A sack gripper's jaw swings on this part through 51 degrees, 200 times a shift, in lime dust. The gripper has two side plates, each 5 thick, with 16 mm holes; their outer faces are 245 apart. The jaw fills the space between them and turns on two bronze bushes of 16 bore, 20 long, one at each end. The centre of a bush lies 15 from the middle of its plate's thickness. One bush can see 1.9 kN when the jaw's cylinder pushes at full pressure. The plates must not be drawn together, or the jaw will bind. It has to come out from the side for service, with an M10 lock nut at one end. Each gripper has two, so 240 a year.

Dust and constant swinging wear a journal, so the choice is C45, turned, with the journal induction hardened and ground to 15.95. That gives 0.05 of play in the 16 mm bushes. The bronze then wears first, and it is the cheaper piece to change.

The load enters close to the plates: 1.9 kN × 15 mm is 28 N m, which bends the 16 mm shaft to about 70 MPa. The bush sees 1,900 / (16 × 20) = 6 MPa.

The shank is 245.6 long, 0.6 more than the width over the plates. The nut's washer tightens on the shaft's shoulder, and the plates keep their distance. Beyond it are 16 mm of M10 with a relief groove.

The head is 21 across and 4 high, with flats at 18 for a spanner, so the whole shaft draws out to one side once the nut is off.

The part in CadQuery (millimetres):

```python
"""Jaw shaft."""

import cadquery as cq

EDGE = 0.5  # lead-in on bores and shaft ends
PIVOT_THREAD = 12
RUN_PLAY = 0.05
HOUSE_W = 245
JAW_SHAFT_D = 16
JAW_THREAD = 10


def half_section(points):
    """Radius and height, to be revolved about Z."""
    return cq.Workplane("XZ").polyline(points).close()


PITCH = {3: 0.5, 4: 0.7, 5: 0.8, 6: 1, 8: 1.25, 10: 1.5, 12: 1.75, 16: 2, 20: 2.5}  # ISO 261 coarse
RELIEF, PILOT_L = {10: 2.5, 12: 3.15, 20: 4}, 1.5


def threaded_end(thread, start, length):
    """From the shoulder at z = start down: the washer's pilot, relief groove, thread and its lead-in."""
    r, depth, groove = thread / 2, 0.7 * PITCH[thread], start - PILOT_L
    return [(r, start), (r, groove), (r - depth, groove), (r - depth, groove - RELIEF[thread]), (r, groove - RELIEF[thread]), (r, start - length + depth),
            (r - depth, start - length), (0, start - length)]


def pin_section(head, shank, grip, thread, length):
    """The head bears on z = 0, and the shank points down."""
    r, top = head[0] / 2, head[1]
    return half_section([(0, top), (r - 1, top), (r, top - 1), (r, 0), (shank / 2, 0), (shank / 2, EDGE - grip), (shank / 2 - EDGE, -grip),
                         *threaded_end(thread, -grip, length)])


def spanner_flats(head):
    """What is milled off a pin's head, so that a spanner holds it while its lock nut is turned."""
    across, high, flats = head
    return (
        cq.Workplane("XY")
        .rarray(across, flats + across, 1, 2)
        .box(across, across, high, centered=(True, True, False))
    )


PIN_FLOAT = 0.6  # the nut tightens on the shaft's shoulder, not on the side plates
JAW_GRIP = HOUSE_W + PIN_FLOAT
JAW_HEAD = (21, 4, 18)
THREAD_L = {PIVOT_THREAD: 20, JAW_THREAD: 16}

shaft = (
    pin_section(JAW_HEAD, JAW_SHAFT_D - RUN_PLAY, JAW_GRIP, JAW_THREAD, THREAD_L[JAW_THREAD])
    .revolve(360, (0, 0, 0), (0, 1, 0))
    .cut(spanner_flats(JAW_HEAD))
)

result = shaft
```
